- Job: hold the lower edge of a flush battery door in the back of a robot's plastic skirt.
- Datum: the body's upright axis (y backward from it) and the floor.
- Skirt: ABS, 3 mm thick. Its inner face lies at y = 281 on the middle line, 75 above the floor. It leans inward by 0.22 mm per mm of height, and curves forward by about 5 mm at 58 to either side.
- The door's opening ends 75 above the floor; the door itself is 3 mm thick and ends at 76.
- Two 3.5 x 13 tapping screws come through the door, square to its face, 83 above the floor and 49 to either side.
- Room: a battery end plate is lifted past, so stay behind y = 237 and below 95.
- Load: the door's weight and an occasional kick. The screws are undone for battery changes.
- No fixing may show on the skirt's outside.
- 200 a year.

With no fixing allowed outside, the ledge has to be bonded to the skirt's inner face. ABS suits, as it bonds well to an ABS skirt. The bond face curves two ways, which printing gives for nothing; the ledge is printed standing on its underside.

It is 116 mm wide and 36 mm high, centred on the opening's edge. The lower 18 mm is bonded to the skirt and the upper 18 mm stands behind the door. The face follows the skirt's inside with 0.03 mm left for adhesive, so the door lands flush with the skirt.

Each screw passes 3 mm of door and bites 10 mm into the ledge. The 2.8 mm pilots run 11.5 mm deep, so the tips don't bottom. The front is flat at y = 254, which leaves about 27 mm of depth in the middle. The top ends at 93 mm, 2 mm under the path of the lifted end plate.

CAD program (CadQuery, mm):

```python
"""Lower ledge."""

import cadquery as cq
from math import atan2, cos, degrees, radians, sin, sqrt

SIDES = (-1, 1)  # -1: the robot's right, at -x; it drives toward -y
PLASTIC_PILOT = 2.8
SKIRT_HEM, SKIRT_SHOULDER, SKIRT_WALL = 45, 244, 3
SKIRT_TOP_R, SKIRT_SIDE, SKIRT_NOSE, SKIRT_FULL = 214, 254, 268, 2.2  # radius at the top; half-sizes and fullness at the hem
SKIRT_TAIL = 290  # half-size at the back, where it houses the rear castors and the batteries
ARCH_AT, ARCH_SPREAD, ARCH_TOP, ARCH_R, ARCH_LEAN = 24, 46, 236, 272, 14  # wheel arches: degrees behind the side, half-width in degrees, height, radius at the hem, lean
SKIRT_EDGE_R, SKIRT_LEAN = 7, 18
DOOR_Z = 146
DOOR_H = 140
DOOR_GAP = 1
LEDGE_W, LEDGE_H, LEDGE_BOND, LEDGE_BACK, DOOR_SCREW_IN, DOOR_SCREW_ANGLE = 116, 36, 0.03, {-1: 254, 1: 198}, 7, 10  # bonded behind the opening's lower and upper edge


def skirt_radius(z, angle):
    """The skirt's outside at a height, and at an angle from +x: a bell with a full nose, and an arch over each wheel."""
    down = (SKIRT_SHOULDER - z) / (SKIRT_SHOULDER - SKIRT_HEM)
    flare, c, s = down * (1.6 - 0.6 * down), abs(cos(radians(angle))), sin(radians(angle))
    side, end = (SKIRT_TOP_R + (size - SKIRT_TOP_R) * flare for size in (SKIRT_SIDE, SKIRT_NOSE if s < 0 else SKIRT_TAIL))
    full = 2 + (SKIRT_FULL - 2) * flare
    bell = ((c / side) ** full + (abs(s) / end) ** full) ** (-1 / full)
    high = max(z - SKIRT_HEM, 0) / (ARCH_TOP - SKIRT_HEM)
    inside = max(1 - ((degrees(atan2(s, c)) - ARCH_AT) / ARCH_SPREAD) ** 2 - high**3, 0)
    blend = min(inside / (0.8 - 0.25 * high), 1)  # the arch's edge fades toward the hem
    return bell + (ARCH_R - ARCH_LEAN * high - bell) * blend**2 * (3 - 2 * blend) * (0.8 + 0.2 * inside)


def skirt_body(wall=0, past=0):
    """The skirt below its shoulder as a solid, less a wall, and running on past its hem."""
    def section(z):
        def spot(angle):
            r = skirt_radius(z, angle)
            lean, swing = (skirt_radius(z + 2, angle) - skirt_radius(z - 2, angle)) / 4, (skirt_radius(z, angle + 1) - skirt_radius(z, angle - 1)) / radians(2) / r
            r -= wall * sqrt(1 + lean**2 + swing**2)
            return cq.Vector(r * cos(radians(angle)), r * sin(radians(angle)), z)

        edge = cq.Edge.makeSpline([spot(90 + 5 * k) for k in range(72)], periodic=True, parameters=list(range(73)))
        return cq.Wire.assembleEdges([edge])

    low = SKIRT_HEM - past
    high = SKIRT_SHOULDER - SKIRT_EDGE_R + (SKIRT_EDGE_R - wall) * sin(radians(SKIRT_LEAN))
    return cq.Workplane(obj=cq.Solid.makeLoft([section(low + (high - low) * k / 24) for k in range(25)]))


def on_skirt(angle, z):
    """A place on the skirt's outside, looking out square to it."""
    def spot(a, h):
        r = skirt_radius(h, a)
        return cq.Vector(r * cos(radians(a)), r * sin(radians(a)), h)

    along, up = spot(angle + 0.5, z) - spot(angle - 0.5, z), spot(angle, z + 1) - spot(angle, z - 1)
    return cq.Plane(origin=spot(angle, z), xDir=along, normal=along.cross(up))


DOOR_SCREWS = [on_skirt(90 + a * DOOR_SCREW_ANGLE, DOOR_Z + b * (DOOR_H / 2 - DOOR_SCREW_IN)) for b in SIDES for a in SIDES]
way = -1

ledge = (
    cq.Workplane("XY", origin=(0, LEDGE_BACK[way], DOOR_Z + way * (DOOR_H / 2 + DOOR_GAP)))
    .box(LEDGE_W, 60, LEDGE_H, centered=(True, False, True))
    .intersect(skirt_body(SKIRT_WALL + LEDGE_BOND, 10))
)
for place in DOOR_SCREWS[way + 1:way + 3]:
    ledge = ledge.cut(cq.Workplane(place).circle(PLASTIC_PILOT / 2).extrude(-(SKIRT_WALL + 11.5)))

result = ledge
```
